This finger carries one of two belts that grip a tomato, in a light robot hand. Datum is the wrist's pitch axis at the hand's middle; x is negative toward the fruit, z is up.

- pivot: 5 mm pin at (-93, -24.5), hanging from a face at z -3.3
- gearmotor: case 12 x 10, upright at (-53, -25), shaft down, two M1.6 screws 9 apart
- belt: 8 high, its middle at z -14, round 12 mm rollers at (-53, -25) and (-223, -22); the front one runs on a 4 mm shoulder screw with M3 thread, seated at z -8
- belt guide: 12 high, hung from z -8 by M3 screws at (-203, -19) and (-175, -19)
- roller bracket: M3 screws at (-80, -25) and (-68, -25), seat at z -19.5
- spring: 12 mm across, at x -53, z 4, seat at y -17.8, pushing 22 to 34 N
- hand shell: covers the finger behind x -110; its stop at x -53, y -32.2, z 1 to 14 takes the spring's push at rest

The fruit pushes back with 15 N at x -182. The belt pulls its rollers together with 15 N. Leaves must not catch. Make 30 a year.

Motor, pivot, spring, rollers and guide all meet in one small lever, so I print it in PA12 from powder: 30 a year, with pockets on several sides and low mass at the hand.

A 4.5 mm top plate runs the whole length and carries the guide and the front roller. Under it a spine, 10 mm wide and 9 mm deep, lies between the belt's two runs and stiffens the lever round the pivot. There the fruit's 15 N at 89 mm makes 1.3 N m. Counting the spine alone, less its 5.3 mm pin hole, that is about 10 MPa.

At the rear a tower with 2 mm walls holds the motor, and a spigot on its inner side centres the spring. A 1.5 mm outer guard covers the front part of the belt's return run against leaves. Pockets of 4 mm take threaded inserts for the M3 screws, since threads cut in nylon wear.

The part in CadQuery (millimetres):

```python
"""Near finger."""

import math
import cadquery as cq

CLEAR = {1.6: 1.8, 3: 3.4, 4: 4.5, 5: 5.5, 6: 6.6, 8: 9}  # ISO 273 medium holes
HAND = [(26, 29, -24, 26, 7), (0, 29.5, -24, 28, 8), (-25, 34, -24, 28, 8), (-48, 38, -24, 27.5, 8), (-68, 38, -23, 24.5, 8), (-88, 37.5, -21, 14, 7), (-110, 36.5, -19, 3, 6)]
DRIVE_AT, IDLER_AT, FINGER_PIVOT = (-53, 25), (-223, 22), (-93, 24.5)
THROAT, THROAT_X = 14, (-193, -172)
SHOE_X = (-214, -167)
SHOE_SCREWS = [(-203, 19), (-175, 19)]
FINGER_UNDER, FINGER_TOP = -8, -3.5
PICK_ROLLER, PICK_BELT_T, PICK_BELT_W = 12, 1.5, 8
SHOE_H = 12
BELT_LIP = 1
PICK_BELT_Z = FINGER_UNDER - (SHOE_H + PICK_BELT_W) / 2
FINGER_SPINE = -17
ROLLER_BRACKET_Z, ROLLER_BRACKET_SCREWS = PICK_BELT_Z - 1.5, (-27, -15)  # from the drive roller's axis
TOWER = (16.4, 14.4, 14)
SPRING_Z = 4
SPRING_D = 12
SPRING_WIRE = 1.2


def polar(radius, angle):
    return radius * math.cos(math.radians(angle)), radius * math.sin(math.radians(angle))


def half(size, middle=0):
    return middle - size / 2, middle + size / 2


def rod(d, z, places):
    """Upright cylinders between two heights."""
    return cq.Workplane("XY", origin=(0, 0, z[0])).pushPoints(places).circle(d / 2).extrude(z[1] - z[0])


def outline(corners, radius=0):
    """A polygon; a corner's third number is its own radius."""
    points = [c[:2] for c in corners]
    shape = cq.Sketch().polygon(points + points[:1])
    for corner in corners:
        if r := corner[2] if len(corner) > 2 else radius:
            nearest = cq.selectors.NearestToPointSelector((*corner[:2], 0))
            shape = shape.reset().vertices(nearest).fillet(r)
    return shape.reset()


def rectangle(x, y, radius=0):
    return outline([(x[0], y[0]), (x[1], y[0]), (x[1], y[1]), (x[0], y[1])], radius)


def raised(sketch, z, plane="XY"):
    """Extrudes a sketch between two heights over a plane."""
    return cq.Workplane(plane).workplane(offset=z[0]).placeSketch(sketch).extrude(z[1] - z[0])


TOWER_IN = DRIVE_AT[1] - TOWER[1] / 2
SPRING_SPIGOT = SPRING_D - 2 * SPRING_WIRE - 0.6
FINGER_TOE = math.degrees(math.atan2(DRIVE_AT[1] - IDLER_AT[1], DRIVE_AT[0] - IDLER_AT[0]))
PICK_SPAN = math.dist(DRIVE_AT, IDLER_AT)
MOTOR_SCREW_SEAT = FINGER_UNDER + 1.8


def make_far_finger():
    """A top plate that carries the shoe, a spine between the belt's two runs, an outer guard and the motor's tower.

    Behind the shoe the belt runs free and the spines stand 37 apart, so nothing hard pinches a fruit that overruns.
    """
    along = cq.Plane(origin=(*IDLER_AT, 0), xDir=(*polar(1, FINGER_TOE), 0), normal=(0, 0, 1))
    upright = cq.Plane(origin=along.origin, xDir=along.xDir, normal=along.yDir * -1)  # sketch (x, z)
    belt, low, edge = PICK_ROLLER / 2 + PICK_BELT_T, PICK_BELT_Z - 1, THROAT / 2 + 2.5
    guard_end, spine = HAND[-1][0] - 2 - IDLER_AT[0], (-4.5, 5.5)
    bracket_screws = [(DRIVE_AT[0] + x, DRIVE_AT[1]) for x in ROLLER_BRACKET_SCREWS]
    motor_screws = [(x, DRIVE_AT[1]) for x in half(9, DRIVE_AT[0])]

    plate = outline([(-6, -5, 4), (PICK_SPAN, -5), (PICK_SPAN, 6), (guard_end, 6), (guard_end, belt + 2.5), (-6, belt + 2.5, 9)])
    shoe_plate = outline([(IDLER_AT[0], IDLER_AT[1] - 4.5), (THROAT_X[0], edge, 6), (SHOE_X[1], edge, 6), (SHOE_X[1] + 24, IDLER_AT[1]), IDLER_AT])
    long_spine = rectangle((SHOE_X[1] + BELT_LIP + 1 - IDLER_AT[0], PICK_SPAN - 9), spine, 2)
    bracket_spine = rectangle((PICK_SPAN + ROLLER_BRACKET_SCREWS[0] - 5, PICK_SPAN - 9), spine, 2)
    guard = outline([(4, FINGER_TOP), (4, low + 4), (50, low), (guard_end, low - 1), (guard_end, FINGER_TOP)])
    rib = outline([(47, FINGER_TOP), (guard_end, FINGER_TOP + 5), (guard_end, FINGER_TOP)])

    tower = cq.Workplane("XY", origin=(*DRIVE_AT, FINGER_UNDER)).box(
        TOWER[0], TOWER[1], TOWER[2] - FINGER_UNDER, centered=(True, True, False)
    )
    spigot = (
        cq.Workplane("XZ", origin=(*DRIVE_AT, SPRING_Z))
        .circle(SPRING_SPIGOT / 2)
        .extrude(DRIVE_AT[1] - TOWER_IN + 1.5)
    )
    motor = cq.Workplane("XY", origin=(*DRIVE_AT, FINGER_TOP)).box(
        12.4, 10.4, TOWER[2] - FINGER_TOP, centered=(True, True, False)
    )

    return (
        raised(plate, (FINGER_UNDER, FINGER_TOP), along)
        .union(raised(shoe_plate, (FINGER_UNDER, FINGER_TOP)))
        .union(raised(long_spine, (FINGER_SPINE, FINGER_UNDER), along))
        .union(raised(bracket_spine, (ROLLER_BRACKET_Z, FINGER_SPINE), along))
        .union(raised(guard, (-belt - 2.5, -belt - 1), upright))
        .union(raised(rib, (-belt - 2.5, -belt + 2), upright))
        .union(tower)
        .union(spigot)
        .cut(motor)
        .cut(rod(4.2, (FINGER_UNDER, FINGER_TOP), [DRIVE_AT]))
        .cut(rod(CLEAR[1.6], (FINGER_UNDER, FINGER_TOP), motor_screws))
        .cut(rod(3.3, (FINGER_UNDER, MOTOR_SCREW_SEAT), motor_screws))
        .cut(rod(5.3, (low, FINGER_TOP), [FINGER_PIVOT]))
        .union(rod(9, (FINGER_TOP, FINGER_TOP + 2), [IDLER_AT]))
        .cut(rod(4, (FINGER_UNDER, FINGER_TOP + 2), [IDLER_AT]))
        .cut(rod(4, (FINGER_UNDER, FINGER_UNDER + PICK_BELT_W), SHOE_SCREWS))
        .cut(rod(4, (ROLLER_BRACKET_Z, ROLLER_BRACKET_Z + 7.5), bracket_screws))
    )


result = make_far_finger().mirror("XZ")
```
